Design the link that holds a toy spider's front or rear leg and swings it up to 6° each way, four times a second. Origin: on the pivot, level with the leg's axis; x runs along the leg, y to the left, z up; mm.

- Pivot: a fixed post, 4.5 across at its top at z 8.2 and drafted 0.6°, with free height from z -4.75, where it stands on a pad 6 across, to 6.2.
- Leg: its axis lies at y -20, with its shoulder at x 15, rolled +4° about x. The root, of plasticised PVC with a 3.2 square bore, is a 7.2 square with 1.2 cut corners, 7 long, with a barb under it 3.2 wide and 0.45 high, whose catching face is 3.8 from the shoulder. It must be removable.
- Drive: a slot 3.75 wide, open upwards from z -3.1 to -0.5, passes under x -14.9, y -2.1.
- The arm leaves the body through an opening from z -6.3 to 9.5.
- Load: 4 N at a foot 135 out, which can put 73 N on the drive point.
- Runs on an ABS post and in a greased acetal slot; 100,000 a year.

The link turns on a plastic post and slides in a plastic slot, so acetal is the natural choice, and one injection moulding can hold hub, arm, socket and pin. The slot needs its grease, as acetal rubs on acetal there.

The hub is 10.7 mm tall and about 8 mm across. That height steadies a long leg: 4 N x 135 mm becomes a couple of about 50 N over the hub. From it an arm of 5 mm radius runs out to a ball, where the socket turns along the leg. The arm is cored from below with a 3.4 mm slot to keep its section even.

The socket is 0.06 mm tighter than the root and 7.3 mm deep. A window under it catches the barb and lets it be pressed back. A slide in the mould forms the socket.

The tail is 3 mm thick and ends in a pin 3.6 mm across and 2.8 mm long. At 73 N with a 1.65 mm lever the pin sees 26 MPa, well within acetal's strength.

The part in CadQuery (millimetres):

```python
"""End rocker B. Right front and left rear."""

import math
import cadquery as cq

DRAFT, LEAD_IN = 0.6, 0.3
ROOT_Z = 16.5
FRONT_MOUTH = 15
ROOT_R = 5.8
TENON_W = 7.2
TENON_CORNER = 1.2
TENON_LENGTH = 7
TENON_FIT = 0.06
TENON_FILLET = 0.5
TENON_POINT = 0.8
CATCH_W, CATCH_H, CATCH_AT = 3.2, 0.45, 3.8  # the barb under a tenon
POST_D, PAD_D, HUB_D, HUB_PLAY, HUB_LOW, HUB_TOP = 4.5, 6, 8, 0.1, 11.8, 22.5
END_ARM = 15
END_TAIL_TURN = 8
TAIL_W = (6.8, 4.2)
TAIL_T = 3
TAIL_PIN_D = 3.6
TAIL_PIN_H = 2.8
BARREL_NECK, SOCKET_DEPTH = 3, 7.3
END_CANT = 4
COXA_CORNER, COXA_OFFSET, COXA_R, COXA_CORE_W = 10, 20, 5, 3.4
RETAINER_Z = 22.7
RETAINER_T = 2


def polar(length, angle, start=(0, 0)):
    return start[0] + length * math.cos(math.radians(angle)), start[1] + length * math.sin(math.radians(angle))


def lean(height, draft=DRAFT):
    return abs(height) * math.tan(math.radians(draft))


def post(x, y, z0, z1, d, draft=DRAFT):
    """A drafted round that is d across at z1 and wider toward z0."""
    cone = cq.Solid.makeCone(d / 2 + lean(z1 - z0, draft), d / 2, abs(z1 - z0), cq.Vector(x, y, z0), cq.Vector(0, 0, z1 - z0))
    return cq.Workplane(obj=cone)


def slab(x0, x1, y0, y1, z0, z1, draft=0):
    """A block that has these sides at z1 and is wider toward z0."""
    length, width, grow = x1 - x0, y1 - y0, 2 * lean(z1 - z0, draft)
    return (
        cq.Workplane("XY", origin=((x0 + x1) / 2, (y0 + y1) / 2, z0))
        .rect(length + grow, width + grow)
        .workplane(offset=z1 - z0)
        .rect(length, width)
        .loft(ruled=True)
    )


def tenon_outline(x, grow=0):
    """A square with cut corners, across the leg's root."""
    far = TENON_W / 2 + grow
    near = TENON_W / 2 - TENON_CORNER + grow * math.tan(math.pi / 8)
    corners = ((far, near), (near, far), (-near, far), (-far, near), (-far, -near), (-near, -far), (near, -far), (far, -near))
    return cq.Wire.makePolygon([cq.Vector(x, y, z) for y, z in corners], close=True)


def tenon(mouth, length, grow=0):
    """Pointed at its tip, and flared into the shoulder at the mouth."""
    rows = ((mouth - length, grow - TENON_POINT), (mouth - length + TENON_POINT, grow), (mouth - TENON_FILLET, grow), (mouth, grow + TENON_FILLET))
    return cq.Workplane(obj=cq.Solid.makeLoft([tenon_outline(x, more) for x, more in rows], True))


# The coxa runs out of the body to a ball, where the socket turns along the leg.
coxa_y = -COXA_OFFSET
coxa_length = math.hypot(COXA_CORNER, coxa_y)
coxa_angle = math.degrees(math.atan2(coxa_y, COXA_CORNER))

# A round that swells out of the hub
stem = (
    cq.Workplane("XY")
    .polyline([(0, 0), (0, HUB_D / 2 - 0.2), (BARREL_NECK, COXA_R), (coxa_length, COXA_R), (coxa_length, 0)])
    .close()
    .revolve(360, (0, 0), (1, 0))
    .rotate((0, 0, 0), (0, 0, 1), coxa_angle)
)
ball = (
    cq.Workplane("XY", origin=(COXA_CORNER, coxa_y, 0))
    .moveTo(-ROOT_R, 0)
    .threePointArc(polar(ROOT_R, 135), (0, ROOT_R))
    .lineTo(FRONT_MOUTH - COXA_CORNER, ROOT_R)
    .lineTo(FRONT_MOUTH - COXA_CORNER, 0)
    .close()
    .revolve(360, (0, 0), (1, 0))
)
body = stem.union(ball)
body = body.cut(post(0, 0, -ROOT_Z, HUB_LOW - ROOT_Z + 0.2, PAD_D + 1))  # clears the post's pad

# The hub on its post
for z in (HUB_LOW, HUB_TOP):
    body = body.union(post(0, 0, 0, z - ROOT_Z, HUB_D - 0.1, 1))

# A tail whose pin runs in the drive's slot
pin = polar(-END_ARM, END_TAIL_TURN)
taper = math.degrees(math.asin((TAIL_W[0] - TAIL_W[1]) / 2 / END_ARM))
left, right = END_TAIL_TURN + 90 + taper, END_TAIL_TURN - 90 - taper
tail = (
    cq.Workplane("XY")
    .moveTo(*polar(TAIL_W[0] / 2, left))
    .lineTo(*polar(TAIL_W[1] / 2, left, pin))
    .threePointArc(polar(-TAIL_W[1] / 2, END_TAIL_TURN, pin), polar(TAIL_W[1] / 2, right, pin))
    .lineTo(*polar(TAIL_W[0] / 2, right))
    .close()
    .extrude(TAIL_T)
)
tail_pin = post(*pin, 0, -TAIL_PIN_H, TAIL_PIN_D).edges("<Z").chamfer(LEAD_IN)
body = body.union(tail).union(tail_pin)

# The post's bore
body = body.cut(post(0, 0, -ROOT_Z, RETAINER_Z + RETAINER_T - ROOT_Z, POST_D + HUB_PLAY))

# The tenon's seat
socket = (
    tenon(FRONT_MOUTH, SOCKET_DEPTH, -TENON_FIT / 2)
    .rotate((0, 0, 0), (1, 0, 0), END_CANT)
    .translate((0, coxa_y, 0))
)

# The tenon's barb snaps into it, and is pressed back through it to change a leg.
middle = coxa_y + (TENON_W + CATCH_H) / 2 * math.sin(math.radians(END_CANT))
half = CATCH_W / 2 + 0.15
catch_window = slab(
    FRONT_MOUTH - TENON_LENGTH + TENON_POINT - 0.1, FRONT_MOUTH - CATCH_AT + 0.05, middle - half, middle + half, -7, -2.5, 1
)

# The coxa is cored from below.
core = slab(
    HUB_D / 2 + 0.6, coxa_length - ROOT_R - 0.2, -COXA_CORE_W / 2, COXA_CORE_W / 2, -8, COXA_CORE_W / 2 + 0.5, 1
).rotate((0, 0, 0), (0, 0, 1), coxa_angle)

result = body.cut(socket).cut(catch_window).cut(core)
```
